A benchtop filling machine needs a housing for its controls across the front of its base, which is 464 mm wide and 120 mm high. The datum is the foot of the base's front face, at mid-width. The housing carries a touchscreen (cut-out 90 x 73, bezel 96 x 81), a thermostat (75 x 39, bezel 79 x 43), a rocker (28 x 22, bezel 32 x 25), a 16 mm switch and three 22 mm buttons. One of those is the emergency stop, which gets struck by hand and reaches 45 mm behind its panel. Separate end plates close the housing and hold it to the base. A bonding lead lands on an M4 stud in the underside, 84 mm right of the datum and 26 mm ahead of it. The operator stands and looks down at the screen. There is 120 mm of bench ahead of the base, and 300 are needed a year.

The panel has to face a standing operator and still leave depth for the stop button. I use one 1.5 mm DC01 sheet, laser-cut with all the panel openings and bent three times, so it needs no tooling. It is powder coated, with the earth stud's place kept bare.

The main panel slopes at 53 degrees and is 110 mm long, which leaves 14.5 mm above and below the screen's bezel. The stop button sits at the right end, clear of the others. Its 45 mm body ends about 20 mm short of the base. The rocker and the 16 mm switch go on a 32 mm upright strip below, away from the buttons used in each cycle. A 30 mm top and a full underside run back to the base. The whole shell is 96 mm deep. Button holes are 22.3 and 16.3 mm, which gives the threaded bodies 0.3 mm of play.

The part in FreeCAD (millimetres):

```python
"""Console."""

import math
import FreeCAD as App
import Part
from FreeCAD import Vector

SKIN_BREAK = 0.2
BASE_HALF = 232
BASE_H = 120
SHELL_T, SHELL_R = 1.5, 1.5
CONSOLE_D, CONSOLE_TOP, CONSOLE_STRIP = 96, 30, 32
CONSOLE_SKIN = [(0, BASE_H), (-CONSOLE_TOP, BASE_H), (-CONSOLE_D, CONSOLE_STRIP), (-CONSOLE_D, 0), (0, 0)]
SLOPE_ANGLE = math.degrees(math.atan2(BASE_H - CONSOLE_STRIP, CONSOLE_D - CONSOLE_TOP))
SCREEN_XY = (-160, 55)
SCREEN_HOLE = (90, 73)
THERMOSTAT_XY = (-55, 36.5)
THERMOSTAT_HOLE = (75, 39)
RESET_XY, START_XY, STOP_XY, BUTTON_D = (18, 55), (79, 55), (153, 55), 22  # IEC 60947-5-1 holes of 22.3
HEAT_SWITCH_XY, HEAT_SWITCH_D = (0, 16), 16
ROCKER_XY = (176, 17)
ROCKER_HOLE = (28, 22)
PANEL_PLAY = 0.3
SLOPE = App.Placement(Vector(0, -CONSOLE_D, CONSOLE_STRIP), App.Rotation(Vector(1, 0, 0), SLOPE_ANGLE))
STRIP = App.Placement(Vector(0, -CONSOLE_D, 0), App.Rotation(Vector(1, 0, 0), 90))
FLOOR = App.Placement()
EARTH_D = 4
EARTH_XY = (84, -26)


def round_hole(place, xy, d):
    """A cutter through the sheet, along the z of the place."""
    tool = Part.makeCylinder(d / 2, 4 * SHELL_T, Vector(xy[0], xy[1], -2 * SHELL_T))
    return tool.transformed(place.toMatrix())


def square_hole(place, xy, hole):
    """A rectangular cutter through the sheet, centred on xy of the place."""
    corner = Vector(xy[0] - hole[0] / 2, xy[1] - hole[1] / 2, -2 * SHELL_T)
    return Part.makeBox(hole[0], hole[1], 4 * SHELL_T, corner).transformed(place.toMatrix())


def inside_of(skin, t):
    """The line that runs t to the left of a line of straights."""
    ways = [(b - a).normalize() for a, b in zip(skin, skin[1:])]
    normals = [Vector(0, -w.z, w.y) for w in [ways[0]] + ways + [ways[-1]]]
    return [p + (m + n) * (t / (1 + m.dot(n))) for p, m, n in zip(skin, normals, normals[1:])]


def bent_line(points, radius):
    """The edges of a line of straights, with an arc at each bend."""
    edges = []
    start = points[0]
    for before, corner, after in zip(points, points[1:], points[2:]):
        a = (before - corner).normalize()
        b = (after - corner).normalize()
        half = a.getAngle(b) / 2
        reach = radius / math.tan(half)
        arc_start = corner + a * reach
        arc_end = corner + b * reach
        middle = corner + (a + b).normalize() * (radius / math.sin(half) - radius)
        edges.append(Part.LineSegment(start, arc_start).toShape())
        edges.append(Part.Arc(arc_start, middle, arc_end).toShape())
        start = arc_end
    edges.append(Part.LineSegment(start, points[-1]).toShape())
    return edges


def folded(skin, t, radius):
    """The section of a bent sheet, from its outer skin, which turns left at each bend."""
    inner = inside_of(skin, t)
    edges = bent_line(skin, radius + t)
    edges.append(Part.LineSegment(skin[-1], inner[-1]).toShape())
    edges += bent_line(inner[::-1], radius)
    edges.append(Part.LineSegment(inner[0], skin[0]).toShape())
    return Part.Face(Part.Wire(edges))


skin = [Vector(-BASE_HALF, y, z) for y, z in CONSOLE_SKIN]
part = folded(skin, SHELL_T, SHELL_R).extrude(Vector(2 * BASE_HALF, 0, 0))

holes = [
    square_hole(SLOPE, SCREEN_XY, SCREEN_HOLE),
    square_hole(SLOPE, THERMOSTAT_XY, THERMOSTAT_HOLE),
]
holes += [round_hole(SLOPE, xy, BUTTON_D + PANEL_PLAY) for xy in (RESET_XY, START_XY, STOP_XY)]
holes += [
    round_hole(STRIP, HEAT_SWITCH_XY, HEAT_SWITCH_D + PANEL_PLAY),
    square_hole(STRIP, ROCKER_XY, ROCKER_HOLE),
    round_hole(FLOOR, EARTH_XY, EARTH_D),
]
for hole in holes:
    part = part.cut(hole)

# The cut edge round the outer skin; from the floor's sides the chamfer runs on over the bends
rim = []
for edge in part.Edges:
    c = edge.CenterOfMass
    floor_side = abs(abs(c.x) - BASE_HALF) < 0.01 and abs(c.z) < 0.01
    sheet_end = abs(c.y) < 0.01 and (abs(c.z) < 0.01 or abs(c.z - BASE_H) < 0.01)
    if floor_side or sheet_end:
        rim.append(edge)
part = part.makeChamfer(SKIN_BREAK, rim)

result = part
Part.show(result)
```
